The pen head of a bench plotter hangs in front of its cross axis. This part links the head's bracket to the carriage below, straddling a fixed lid 47 mm wide with 3 mm corners and its top 54 mm above the axis's underside. From that underside and the carriage's middle, the carriage offers a 74 x 68 mm seat at 36, with M4 threads at (±16, ±29.5) and 3 mm dowels, 5 mm proud, at (0, ±29.5). The bracket sits at 62, held by M4 screws at (±32, ±28) and dowels at (15, 15) and (−15, −15). The front face, 34 from the middle, takes a sensor flag on M2.5 screws at ±22, 41 up; the rear face takes a chain bracket on M3 at 8 and 24, 54 up. Expect 3.6 N m of forward tipping and 1080 N along the axis at worst. Make 200 a year for indoor use.

With the lid fixed and the bracket's height given, what remains is a bridge with a 7.5 mm roof and 10 mm cheeks, 0.5 mm clear of the lid. It is milled from 6061 plate in two set-ups, and its side holes are drilled in a jig.

Tipping is mild: 3.6 N m over bracket screws 56 mm apart is 64 N on a pair. The 1080 N matters more, and four M4 screws into the carriage take 270 N each before the dowels help. Their heads are sunk 6.5 mm, well below the bracket, and the counterbores leave a wall of 0.75 mm at the outer faces.

All vertical threads stand over the cheeks, where they can be 9.5 mm deep. The chain bracket's two holes straddle the carriage screw at 16, so the drillings do not meet. The dowels from below enter one round hole and one slot; those for the bracket are pressed into reamed holes in the roof.

The model, in build123d:

```python
"""X saddle."""

import math
from dataclasses import dataclass
from functools import cache
from build123d import *

UP = (0, 0, 1)
DOWN = (0, 0, -1)
REAR = (0, 1, 0)
FRONT = (0, -1, 0)
BOTH = (-1, 1)
UNDER = (Align.CENTER, Align.CENTER, Align.MAX)
PITCH = {2.5: 0.45, 3: 0.5, 4: 0.7, 5: 0.8}
CLEARANCE = {2.5: 2.9, 3: 3.4, 4: 4.5, 5: 5.5}
COUNTERBORE = {2.5: 5, 3: 6, 4: 7.5, 5: 8.8}
WIDE_BORE = {2.5: 5.3, 3: 6.5}  # the counterbores of carriages and saddles, after DIN 974
DRILL_POINT = 140
SLOT_PLAY, SLOT_TRAVEL = 0.02, 0.3  # the first dowel of a pair stands in a slot: its play across, and each way along


@dataclass(frozen=True)
class Holes:
    """Like holes that enter at points and go in along way. kind: tapped, reamed, slot or plain."""
    kind: str
    d: float
    way: tuple
    points: tuple
    depth: float
    through: bool = True
    bore: float = 0  # counterbore
    sink: float = 0  # its depth
    along: tuple = ()  # the way in which a slot is longer

    @property
    def core(self):
        """The drill that goes first."""
        return {"tapped": round(self.d - PITCH.get(self.d, 0), 2), "reamed": self.d - 0.2, "slot": round(self.d - 0.2, 1), "plain": self.d}[self.kind]

    @property
    def drilled(self):
        """How deep the drill's full diameter goes."""
        return self.depth if self.through or self.kind == "plain" else self.depth + (2 * PITCH[self.d] if self.kind == "tapped" else 0.8)


def tapped(size, way, points, depth, through=False):
    return Holes("tapped", size, way, tuple(points), depth, through)


def reamed(d, way, points, depth, through=False):
    return Holes("reamed", d, way, tuple(points), depth, through)


def dowel_pair(name, way, points, depth, through=False):
    """A slot at the first point and a reamed hole at the second: the hole places the piece, and the slot, which points at it, sets its angle."""
    first, second = points
    along = tuple((Vector(second) - Vector(first)).normalized())
    return {name: reamed(DOWEL, way, [second], depth, through), f"{name} slot": Holes("slot", DOWEL + SLOT_PLAY, way, (first,), depth, through, along=along)}


def clearance(size, way, points, depth, sink=0, wide=False):
    bores = COUNTERBORE | WIDE_BORE if wide else COUNTERBORE
    return Holes("plain", CLEARANCE[size], way, tuple(points), depth, True, bores[size] if sink else 0, sink)


def drill(tables):
    """Takes the holes of these tables out of the part that is being built."""
    for h in tables:
        if h.kind == "slot":
            with BuildSketch(*[Plane(p, x_dir=h.along, z_dir=h.way) for p in h.points], mode=Mode.PRIVATE) as slot:
                SlotCenterToCenter(2 * SLOT_TRAVEL, h.d)
            extrude(slot.sketch, h.depth, dir=h.way, mode=Mode.SUBTRACT)
        with Locations(*[Plane(p, z_dir=-Vector(h.way)) for p in h.points]):
            if h.kind != "slot":
                Cylinder(h.d / 2, h.depth, align=UNDER, mode=Mode.SUBTRACT)
            if h.sink:
                Cylinder(h.bore / 2, h.sink, align=UNDER, mode=Mode.SUBTRACT)
            if not h.through:
                Cylinder(h.core / 2, h.drilled, align=UNDER, mode=Mode.SUBTRACT)
                with Locations((0, 0, -h.drilled)):
                    Cone(0, h.core / 2, h.core / 2 / math.tan(math.radians(DRILL_POINT / 2)), align=UNDER, mode=Mode.SUBTRACT)


def mirrored(half):
    """A whole outline from the corners of its right half."""
    return [*half, *[(-c[0], *c[1:]) for c in reversed(half)]]


def outline(corners):
    """A face through corners (a, b), or (a, b, radius) where they are rounded."""
    with BuildSketch(mode=Mode.PRIVATE) as face:
        Polygon(*[c[:2] for c in corners], align=None)
        for a, b, radius in [c for c in corners if len(c) == 3]:
            fillet(face.vertices().sort_by_distance((a, b, 0))[0], radius)
    return face.sketch if face.faces()[0].normal_at().Z > 0 else Sketch([-face.faces()[0]])


@dataclass(frozen=True)
class Guide:
    """Miniature profile rail and its block."""
    width: float
    high: float
    waist: float
    pitch: float
    top: float  # of the block, above the rail's underside
    gap: float
    block_w: float
    block_l: float
    steel_l: float
    holes: tuple  # along, across
    deep: float


@dataclass(frozen=True)
class Spindle:
    """Rolled ball screw with its flanged nut and the bearings of its fixed end."""
    d: float
    lead: float
    nut_d: float
    nut_l: float
    flange_d: float
    flange_t: float
    flats: float
    circle: float
    journal: float
    fine: float  # pitch of the lock nut's thread
    lock: tuple  # the lock nut's flats and height
    end: float  # diameter under the coupling
    bearing: tuple  # outside, width
    spacer_d: float
    bolts: tuple  # of the nut's flange: size, length, angle from its long axis
    spare: bool  # two more holes on that axis
    channel: float  # width of the carriage's way for the screw


@dataclass(frozen=True)
class Servo:
    """Face of a servo motor, and the coupling housing that takes it."""
    frame: float
    pilot: float
    circle: float
    shaft: float
    shaft_l: float
    flange_t: float
    body_l: float
    cap_l: float
    coupling: float
    plate: tuple  # the housing's flange: wide, high, thick
    neck: tuple  # the housing's neck: wide, high
    pocket: float
    throat: float
    ties: float  # the long screws, from the middle
    window: float  # the window's screws, from the middle
    screw_l: float


@dataclass(frozen=True)
class Flag:
    """Its blade keeps a limit sensor covered all the way to the stop."""
    blade: float
    head: float
    screws: float
    at: float = 0  # from the saddle's middle


@dataclass(frozen=True)
class Stop:
    """The two polyurethane stops at each end of a driven module, and the pad of the bearing block that they sit on."""
    name: str
    d: float
    long: float
    at: tuple  # across, and above the screw's axis
    pad: tuple  # right half of its outline, from the screw's axis
    wall: float  # on the carriage, to meet them at the far end


@dataclass(frozen=True)
class Module:
    length: float  # of the body
    half: tuple  # right half of the body's section
    inside: float  # between the walls
    seat: float  # rail seat
    flange: float
    groove: float  # sensor groove, from the middle
    axis: float
    height: float
    lid: tuple  # wide, skirt, wall, corner
    lid_screws: float
    lid_lines: float
    plate_t: float
    pad: float
    foot: float
    ends: tuple  # end screws: size, y, z
    base: tuple  # base screws: size, length, sink, places
    pins: tuple  # two dowels in the floor, in a slot and a reamed hole, square the module to what carries it
    guide: Guide
    rail_l: float
    rail_screw: float
    blocks: tuple
    core: tuple  # the carriage between the walls: long, wide
    nut_at: float  # the face that the nut's flange lies on
    boss: float
    saddle: tuple  # long, wide
    saddle_screws: tuple  # size, length, sink, y, places
    wing_pin: float  # the two dowels between carriage and saddle, from the middle
    flag: Flag
    stop: Stop
    spindle: Spindle
    servo: Servo
    travel: tuple  # of the carriage's middle
    now: float


RAIL_15 = Guide(15, 10, 12.6, 40, 16, 4, 32, 42.1, 26.7, (20, 25), 4)
RAIL_12 = Guide(12, 8, 10, 25, 13, 3, 27, 45.4, 32.4, (20, 20), 3.5)  # long block MGN12H, which carries Z's pitching moment alone
SCREW_12 = Spindle(12, 5, 24, 31, 40, 10, 30, 32, 8, 1, (14, 6.5), 6, (22, 7), 11.5, (4, 16, 45), True, 15)  # nut SFS1205, flange to DIN 69051; on 708 bearings
SCREW_8 = Spindle(8, 2, 14, 16, 27, 4, 18, 21, 6, 0.75, (10, 6), 5, (17, 6), 9, (3, 8, 30), False, 16)  # nut SFK0802; on 706 bearings
LARGE_STOP = Stop("Stop", 14, 15, (14, 0), ((11, -19.5), (21, -4), (21, 4), (13, 14)), 6)
SMALL_STOP = Stop("Z stop", 10, 20, (9, -14.5), ((12, -20), (15, -15), (15, 11.5)), 0)
SERVO_60 = Servo(60, 50, 70, 11, 30, 8, 58, 16, 25, (60, 60, 14), (52, 36), 31, 28, 19.5, 21, 16)
SERVO_40 = Servo(40, 30, 46, 8, 25, 7, 70, 23, 20, (46, 40, 9), (46, 31), 26, 24, 18.8, 16.5, 12)
Y_FLAG, X_FLAG, Z_FLAG = Flag(14, 14, 8, 17), Flag(66, 66, 44), Flag(10, 14, 8)  # the sensor flags of the three axes
Y = Module(
    length=358, inside=62, seat=7, flange=14, groove=43.5, axis=42, height=62, lid=(80, 25, 2, 4), lid_screws=27.5, lid_lines=27.5, plate_t=10, pad=9, foot=25,
    half=((48, 0), (48, 14), (45, 14), (45, 11.5), (42, 11.5), (42, 14), (38, 14), (38, 29), (31, 29), (31, 22), (33, 20), (33, 14), (28, 11), (28, 4), (15, 4), (12, 8.5)),
    ends=((4, 42.5, 6.5), (4, 32, 6.5), (3, 34.5, 25.5)), base=(4, 16, 5.5, tuple(range(-156, 145, 50))), pins=((-131, 21), (119, 21)),
    guide=RAIL_15, rail_l=350, rail_screw=12, blocks=(-31, 20.5), core=(106, 45), nut_at=44, boss=10, saddle=(106, 100), saddle_screws=(4, 35, 4.5, 45, (-27, 27)),
    wing_pin=45, flag=Y_FLAG, stop=LARGE_STOP, spindle=SCREW_12, servo=SERVO_60, travel=(-99, 91), now=-9)
X = Module(
    length=416, inside=36, seat=5, flange=13, groove=27.5, axis=36.5, height=54, lid=(47, 17, 1.5, 3), lid_screws=17.5, lid_lines=8.5, plate_t=10, pad=9, foot=23,
    half=((31, 0), (31, 13), (29, 13), (29, 10.5), (26, 10.5), (26, 13), (24, 13), (24, 22), (22, 24), (22, 29), (19.5, 29), (18, 26), (18, 6.5)),
    ends=((3, 26.5, 5.5), (3, 21, 18)), base=(3, 14, 4.5, (-178, -128, -78, 78, 128, 178)), pins=((95, 13), (190, 13)),
    guide=RAIL_15, rail_l=400, rail_screw=10, blocks=(-22.5, 20.5), core=(88, 35), nut_at=44, boss=10, saddle=(74, 68), saddle_screws=(4, 25, 6.5, 29.5, (-16, 16)),
    wing_pin=29.5, flag=X_FLAG, stop=LARGE_STOP, spindle=SCREW_12, servo=SERVO_40, travel=(-120, 120), now=116)
Z = Module(
    length=160, inside=32, seat=5, flange=13, groove=23.5, axis=33, height=53, lid=X.lid, lid_screws=X.lid_screws, lid_lines=X.lid_lines, plate_t=15, pad=4, foot=18,
    half=((27, 0), (27, 13), (25, 13), (25, 10.5), (22, 10.5), (22, 13), (20, 13), (20, 16), (19, 17), (19, 28), (16, 28), (16, 15.5), (14, 15.5), (14, 6.5)),
    ends=((3, 22.5, 5), (3, 17, 12)), base=(3, 14, 4.5, (-50, 0, 50)), pins=((-60, 10), (15, 10)),
    guide=RAIL_12, rail_l=150, rail_screw=8, blocks=(0,), core=(60, 31), nut_at=30, boss=8, saddle=(60, 60), saddle_screws=(2.5, 25, 6.5, 26.5, (-12.5, 25)),
    wing_pin=27, flag=Z_FLAG, stop=SMALL_STOP, spindle=SCREW_8, servo=SERVO_40, travel=(-26, 24), now=-13)
WING_GAP = 1
ROOF = 8
SADDLE_GAP = 0.5
DOWEL, DOWEL_L = 3, 10
FLAG_RISE = 5
Y_FRONT = 35
Y_MID = Y_FRONT + Y.plate_t + Y.length / 2
BEAM_Y = Y_MID + Y.now
ADAPTER_SCREWS = (-46, 0, 46)
SADDLE_PINS = 15
ANGLE_SCREWS = (32, 28)
CLAMP_SCREWS = (-25, -2)
CLAMP_Y = 26
TOOL_HOLES, TOOL_X, TOOL_Y = 6, (0.5, 15.5), 10  # the four plain holes in the Z saddle
LINK = 20
BEND = 105  # length of chain in the half turn
BRACKET_HOLES = (-6, 10)
BRACKET_SCREW_Z = 54


@dataclass(frozen=True)
class Chain:
    start: float  # first pin, along the axis
    lower: float  # length of the lower run
    links: int


Y_CHAIN, X_CHAIN = Chain(390, 232.5, 21), Chain(160, 182.5, 22)


def headings(chain, moved=0):
    """Each link's slope from the fixed end on, with the carriage moved so far toward that end."""
    return [180 * min(max(((i + 0.5) * LINK - chain.lower + moved / 2) / BEND, 0), 1) for i in range(chain.links)]


def pins(chain, moved=0):
    """The chain's pins: how far from the first, and how high above it."""
    out = [(0, 0)]
    for a in map(math.radians, headings(chain, moved)):
        out.append((out[-1][0] + LINK * math.cos(a), out[-1][1] + LINK * math.sin(a)))
    return out


Y_LAST_PIN = Y_CHAIN.start - pins(Y_CHAIN)[-1][0] - BEAM_Y  # from the saddle's middle
X_LAST_PIN = X_CHAIN.start - pins(X_CHAIN)[-1][0] - X.now


def wing_top(m):
    return m.height - m.lid[1] - WING_GAP


def wing_pins(m):
    return [(0, s * m.wing_pin, wing_top(m)) for s in BOTH]


def saddle_section(m):
    gap, roof = m.lid[0] / 2 + SADDLE_GAP, m.height + ROOF
    return mirrored([(gap, m.height + SADDLE_GAP, m.lid[3]), (gap, wing_top(m)), (m.saddle[1] / 2, wing_top(m)), (m.saddle[1] / 2, roof)])


def saddle_holes(m):
    size, _, sink, y, places = m.saddle_screws
    roof, side, cheek = m.height + ROOF, m.saddle[1] / 2, (m.saddle[1] - m.lid[0]) / 2 - SADDLE_GAP
    holes = {"carriage": clearance(size, DOWN, [(x, s * y, roof) for x in places for s in BOTH], roof - wing_top(m), sink, wide=True),
             "flag": tapped(2.5, REAR, [(m.flag.at + s * m.flag.screws / 2, -side, wing_top(m) + FLAG_RISE) for s in BOTH], cheek, True)}
    holes.update(dowel_pair("wings", UP, wing_pins(m), DOWEL_L / 2 + 0.5))
    if m is not Z:
        holes["dowels"] = reamed(DOWEL, DOWN, [(s * SADDLE_PINS, s * SADDLE_PINS, roof) for s in BOTH], DOWEL_L / 2)
    if m is Y:
        holes["adapter"] = tapped(4, DOWN, [(x, s * y, roof) for x in ADAPTER_SCREWS for s in BOTH], 9.5)
        holes["chain"] = tapped(3, REAR, [(Y_LAST_PIN + x, -side, BRACKET_SCREW_Z) for x in BRACKET_HOLES], 6)
    if m is X:
        holes["bracket"] = tapped(4, DOWN, [(a * ANGLE_SCREWS[0], b * ANGLE_SCREWS[1], roof) for a in BOTH for b in BOTH], 9.5)
        holes["chain"] = tapped(3, FRONT, [(X_LAST_PIN + x, side, BRACKET_SCREW_Z) for x in BRACKET_HOLES], 6)
    if m is Z:
        holes["clamp"] = tapped(3, DOWN, [(x, s * CLAMP_Y, roof) for x in CLAMP_SCREWS for s in BOTH], 7)
        holes["tool"] = Holes("plain", TOOL_HOLES, DOWN, tuple((x, s * TOOL_Y, roof) for x in TOOL_X for s in BOTH), ROOF - SADDLE_GAP)
    return holes


def saddle(m):
    with BuildPart() as part:
        extrude(Plane.YZ * outline(saddle_section(m)), m.saddle[0] / 2, both=True)
        drill(saddle_holes(m).values())
    return part.part


@cache
def make_x_saddle():
    return saddle(X)


result = make_x_saddle()
```
